In each of an underwater vehicle's two 10 W lamps, this part gathers the light of an LED and sends it forward. It drops into a 26 mm bore and rests on a ledge that narrows the bore to 22 mm; a flat glass closes the bore 11 mm above the ledge. Over its last 1.56 mm the bore widens to 31 mm for the glass's O-ring, 26 x 2 mm; the part is the inner wall of that groove, and holds the ring against 15 bar from outside. The LED's emitting face is 9.5 mm square, on the axis and level with the ledge to within 0.1 mm. Its leads and solder joints lie inside the 22 mm circle and may stand 1 mm above the ledge, where nothing conducting may touch them. The space is dry and warm, and 100 are needed a year.

The lamp needs a bright cone that stands heat, so I turn it from 6061-T6 and polish it. The metal itself is the mirror.

The outside is 25.9 mm, an easy drop into the bore. The height is 10.85 mm, which leaves 0.15 mm under the glass. The glass therefore seats on the lamp's body, over its O-ring, and not on the reflector. The reflector's rim reaches 1.41 mm up the O-ring's groove and backs the ring. It is 0.95 mm thick at the top, where 15 bar stresses it with about 1.5 x 12.95 / 0.95 = 20 MPa, a small part of what 6061-T6 bears.

The cone opens from 15 mm to 24 mm over 8.35 mm, a half angle of 28°. The LED's square measures 13.4 mm across its corners, so the throat hides none of it from the front.

Aluminium could short the LED. The underside is therefore cut back by 2 mm inside the 22 mm circle, which clears the 1 mm joints by another 1 mm. Only the outer rim rests on the ledge.

The part in build123d (millimetres):

```python
"""Reflector. z points forward, out of the lamp; the ledge lies at z = -18, and the glass's inner face at z = -7."""

from build123d import *

BEZEL_LIP = 3
GLASS_T = 4
LAMP_FACE = -BEZEL_LIP - GLASS_T
LAMP_BORE = 26
REFLECTOR_Z, REFLECTOR_RELIEF, REFLECTOR_THROAT, LED_ROOM = -18, 2, 15, 22  # the relief clears the LED's leads and solder


def shape(points, plane=Plane.XY, soften=fillet):
    """A polygon; a third number rounds that corner."""
    if sum(a[0] * b[1] - a[1] * b[0] for a, b in zip(points, points[1:] + points[:1])) < 0:
        points = points[::-1]
    with BuildSketch(plane) as sketch:
        Polygon(*[p[:2] for p in points], align=None)
        for x, y, size in (p for p in points if len(p) > 2):
            soften(sketch.vertices().sort_by_distance((x, y, 0))[0], size)
    return sketch.sketch


def section(*points):
    """Half the section of a turned piece, as (diameter, z); a third number chamfers that corner."""
    return shape([(p[0] / 2, *p[1:]) for p in points], Plane.XZ, chamfer)


under, top = REFLECTOR_Z + REFLECTOR_RELIEF, LAMP_FACE - 0.15
with BuildPart() as reflector:
    revolve(section((REFLECTOR_THROAT, under), (LED_ROOM, under), (LED_ROOM, REFLECTOR_Z), (LAMP_BORE - 0.1, REFLECTOR_Z, 0.5), (LAMP_BORE - 0.1, top), (LAMP_BORE - 2, top), (REFLECTOR_THROAT, under + 0.5)), Axis.Z)

result = reflector.part
```
